- Body of a 3 kW servo motor: holds the stator, joins both ends, sheds the winding's 130 W, and the losses of iron and brake, into still air at 40 °C. IP67.
- Datum: shaft axis; z = 0 at the mounting face. The frame fills z −18 to −147.
- Steel stator: 160.22 mm across, 54 long, front at z −36.5, inserted from the rear. It runs at 120 °C, the frame at 110 °C; 43 N m.
- Spigots, 5 long: front 156.96, rear 162.96.
- Each end: M6 screws reaching up to 15 mm in at (−50, 79.5) and its quarter turns; 4 mm dowel at (50, 79.5), 7 deep.
- Flat top at y 87: connector box over z −86 to −146.5; measured from z −118.5, its M3 screws ±23.2 along and ±21 across, 3.4 mm peg 26.6 forward at x −10, reaching 2.7 in. Plugs 20 × 8 (z −108) and 10 × 7 (z −129) pass inside it through a 1.2 mm rubber lining; M4 earth screw beside them.
- Stay within 176 square, clear of 24 mm washers on a 200 circle at 45°.
- 6,000 a year.

Heat and a constant section point to an extrusion in 6063, which conducts well and needs no draft. Deep grooves in the sides and underside add surface, and their floors leave at least 4.6 mm of wall over the stator.

The stator seat is bored to 160 mm, 0.22 under the core. Heated to 180 °C, the frame opens by about 0.6 mm and the core drops in; at running temperature about 0.07 mm of grip is left. The bores step from 163 through 160 to 157 mm, so the core enters from the rear and stops on a shoulder. One chucking cuts all three, which keeps stator and both ends on one axis.

Corner channels 58 mm from the middle leave 12.7 mm around each mounting hole's centre. Under the box, a 32 mm square window lets both plugs through. The M3 threads are blind, so water can't follow them in; the earth hole goes through, as it lies inside the box's seal.

CAD program (CadQuery, mm):

```python
"""Frame."""

import math
import cadquery as cq

FLANGE_T = 18
FRAME_HALF, CHANNEL, CHANNEL_SLOPE = 87, 58, 7
FRAME_REAR_Z = -147
DEEP_GROOVES = [(24.5, 29.5, 81), (31.5, 36.5, 78.5), (38.5, 44, 77)]  # from, to, floor
FLUTE_R, FLUTE_PITCH = 1, 3.3
LAND_FLUTES = [46.5 + k * FLUTE_PITCH for k in range(3)]
CHANNEL_FLUTES = [67 + k * FLUTE_PITCH for k in range(5)]
FRONT_BORE, STATOR_D, REAR_BORE = 157, 160, 163
BOLT_X, BOLT_Y, BOLT_THREAD_DEEP = -50, 79.5, 18
DOWEL_AT = (-BOLT_X, BOLT_Y)
DOWEL_D = 4
DOWEL_DEEP = 7
WINDOW_W, WINDOW_L, WINDOW_R, WINDOW_Z = 32, 32, 6, -118
EARTH_X, EARTH_Z, BOX_THREAD_DEEP = 11, -95, 5.3
SHEET = 0.5
SHEETS = 108
STACK_FRONT_Z = -36.5
BOX_Z = -118.5
BOX_SCREW_X, BOX_SCREW_Y = 23.2, 21
BOX_PEG_AT, BOX_PEG_D, BOX_PEG_OUT = (26.6, -10), 3.4, 3.5  # it lets the box seat one way round only
FRAME_L = -FLANGE_T - FRAME_REAR_Z
STACK_L = SHEET * SHEETS
STACK_REAR_Z = STACK_FRONT_Z - STACK_L


def corners(x, y):
    return [(x, y), (-x, y), (-x, -y), (x, -y)]


def pinwheel(x, y):
    return [(x, y), (-y, x), (-x, -y), (y, -x)]


BOLTS = pinwheel(BOLT_X, BOLT_Y)
BOX_SCREWS = corners(BOX_SCREW_X, BOX_SCREW_Y)


def outline(points):
    """A closed wire through points (x, y, corner radius)."""
    face = cq.Face.makeFromWires(cq.Wire.makePolygon([cq.Vector(x, y, 0) for x, y, _ in points], close=True))
    for radius in sorted({p[2] for p in points}):
        spots = [p[:2] for p in points if p[2] == radius]
        face = face.fillet2D(radius, [v for v in face.Vertices() if any(math.dist(v.toTuple()[:2], spot) < 1e-4 for spot in spots)])
    return face.outerWire()


def revolved(points):
    """A solid from a half section through points (radius, z), revolved about z."""
    return cq.Workplane("XZ").polyline(points).close().revolve(360, (0, 0, 0), (0, 1, 0))


def drilled(d, start, end, drill=None, drill_end=None):
    """A blind hole from z = start to end; a tapped one goes on at its tap drill's size."""
    drill, drill_end = drill or d, end if drill_end is None else drill_end
    tip = drill_end + math.copysign(0.18 * drill, end - start)
    step = [(drill / 2, end), (drill / 2, drill_end)] if drill < d else []
    return revolved([(0, start), (d / 2, start), (d / 2, end), *step, (0, tip)]).val()


def tapped(d, start, deep, way):
    """A blind metric thread, drilled three pitches deeper."""
    pitch = {3: 0.5, 4: 0.7, 5: 0.8, 6: 1}[d]
    return drilled(d, start, start + way * deep, d - pitch, start + way * (deep + 3 * pitch))


def body_outline():
    """The frame's cross: a flat top, and deep grooves in the sides and the underside."""
    points = []
    for side in range(4):
        half = [(CHANNEL, CHANNEL + CHANNEL_SLOPE, 1.5), (CHANNEL, FRAME_HALF, 1)]
        if side:
            for start, end, floor in reversed(DEEP_GROOVES):
                half += [(end, FRAME_HALF, 0.9), (end, floor, 1.2), (start, floor, 1.2), (start, FRAME_HALF, 0.9)]
        other = [(-x, y, r) for x, y, r in reversed(half)]
        points += [(*pinwheel(x, y)[side], r) for x, y, r in half + other]
    return outline(points)


def frame_profile():
    """The frame's cross with its flutes, extruded to length."""
    flutes = [(way * x, FRAME_HALF) for x in LAND_FLUTES for way in (-1, 1)] + [(way * CHANNEL, y) for y in CHANNEL_FLUTES for way in (-1, 1)]
    spots = [spot for x, y in flutes for spot in pinwheel(x, y)]
    body = cq.Workplane("XY").add(body_outline()).toPending().extrude(FRAME_L)
    return body.cut(cq.Workplane("XY").pushPoints(spots).circle(FLUTE_R).extrude(FRAME_L))


FRAME_BORE = [(REAR_BORE / 2 + 0.5, FRAME_REAR_Z), (REAR_BORE / 2, FRAME_REAR_Z + 1), (REAR_BORE / 2, STACK_REAR_Z - 4), (STATOR_D / 2, STACK_REAR_Z - 1),
              (STATOR_D / 2, STACK_FRONT_Z), (FRONT_BORE / 2, STACK_FRONT_Z)]
FRAME_MOUTH = [(FRONT_BORE / 2, -FLANGE_T - 1), (FRONT_BORE / 2 + 0.5, -FLANGE_T)]
BOX_PEG_HOLE = BOX_PEG_D + 0.6


def frame_top():
    return cq.Workplane("ZX", origin=(0, FRAME_HALF, 0))  # x along the shaft


frame = frame_profile().translate((0, 0, FRAME_REAR_Z))
frame = frame.cut(revolved([(0, FRAME_REAR_Z), *FRAME_BORE, *FRAME_MOUTH, (0, -FLANGE_T)]))
for z, way in ((-FLANGE_T, -1), (FRAME_REAR_Z, 1)):
    bolt_hole = tapped(6, z, BOLT_THREAD_DEEP, way)
    dowel_hole = drilled(DOWEL_D, z, z + way * DOWEL_DEEP, DOWEL_D - 0.2, z + way * (DOWEL_DEEP + 1))
    for x, y in BOLTS:
        frame = frame.cut(cq.Workplane(obj=bolt_hole).translate((x, y, 0)))
    frame = frame.cut(cq.Workplane(obj=dowel_hole).translate((*DOWEL_AT, 0)))

# Under the power box: its threads, which are blind to keep water out, its peg's hole, the window for the leads and the earth point
box_screw_hole = tapped(3, 0, BOX_THREAD_DEEP, -1)
box_peg_hole = drilled(BOX_PEG_HOLE, 0, -BOX_PEG_OUT)
frame = (
    frame
    .cut(frame_top().pushPoints([(BOX_Z + x, y) for x, y in BOX_SCREWS]).eachpoint(lambda loc: box_screw_hole.moved(loc), True))
    .cut(frame_top().pushPoints([(BOX_Z + BOX_PEG_AT[0], BOX_PEG_AT[1])]).eachpoint(lambda loc: box_peg_hole.moved(loc), True))
    .cut(frame_top().center(WINDOW_Z, 0).rect(WINDOW_L, WINDOW_W).extrude(-15).edges("|Y").fillet(WINDOW_R))
    .cut(frame_top().center(EARTH_Z, EARTH_X).circle(4 / 2).extrude(-15))
)

result = frame
```
